- Second fixing of a detachable wing. The main joiner tube carries the bending; this pin, 73 mm behind it, stops the wing twisting and keeps it from sliding off.
- Distances run outward from the wing's root face:
  - Fuselage girder: 6 mm plywood, from −50 to −44. The pin is bonded here and must not turn or push inward.
  - Root fairing: a round hole of 12.3 mm just inside the root face; also bonded.
  - Wing root rib: a 12.3 mm bore, 28 deep, that slides on and off.
  - Wing bolt: M5, from below, at 14.
- Load: about 150 N up or down in the rib at 3.8 g.
- 24 a year, used outdoors.

Bright 12 mm bar in 6061-T6 already has the right diameter for a 12.3 mm bore, so the pin is sawn to 78 mm and never turned. It reaches from the girder's inner face to the end of the rib's bore.

If the girder alone held it, 150 N at the rib's middle would act 58 mm out: 8.7 N m at the girder's outer face, where the flat described below leaves 128 mm³ of the round bar's 170, is 68 MPa, which is low for this alloy. The fairing shortens that lever further.

The wing bolt needs a thread that always faces down. A flat is therefore milled over the inner 6 mm, 4 mm below the axis, to match a D-shaped hole in the girder. It clocks the pin while the glue sets, and the shoulder at its end meets the plywood and stops the pin going too far in. The M5 thread is tapped right across, 14 mm outside the root face.

The part in build123d (millimetres):

```python
"""Wing pin."""

from functools import cache
from build123d import *

PLY = 6
GIRDER_X = 80
ROOT_X = 130
WING_PIN_FLAT = 4
WING_PIN_D = 12
WING_BOLT_X = 14
ROOT_RIB_W = 28
ADD = Mode.ADD
CUT = Mode.SUBTRACT
FAR = 3000


def block(xs, ys, zs, mode=ADD, r=0, along=Axis.Z, at=Location()):
    """A box between two x, two y and two z; r rounds its edges that run along an axis."""
    box = Solid.make_box(*(abs(b - a) for a, b in (xs, ys, zs)), Plane((min(xs), min(ys), min(zs))))
    add(at * (box.fillet(r, box.edges().filter_by(along)) if r else box), mode=mode)


def peg(d, a, b, mode=ADD, at=Location()):
    """A cylinder, or a hole, from one point to another."""
    a, b = Vector(a), Vector(b)
    add(at * Solid.make_cylinder(d / 2, (b - a).length, Plane(a, z_dir=b - a)), mode=mode)


def holes(d, points):
    with Locations(*points):
        Cylinder(d / 2, FAR, mode=CUT)


WING_PIN_X = (GIRDER_X - ROOT_X, ROOT_RIB_W)


@cache
def make_wing_pin():
    """The flat clocks it in the girder, and the flat's shoulder stops it there."""
    inner, outer = WING_PIN_X
    with BuildPart() as pin:
        peg(WING_PIN_D, (inner, 0, 0), (outer, 0, 0))
        block((inner, inner + PLY), (-FAR, FAR), (-FAR, -WING_PIN_FLAT), CUT)
        holes(5, [(WING_BOLT_X, 0)])
    return pin.part


result = make_wing_pin()
```
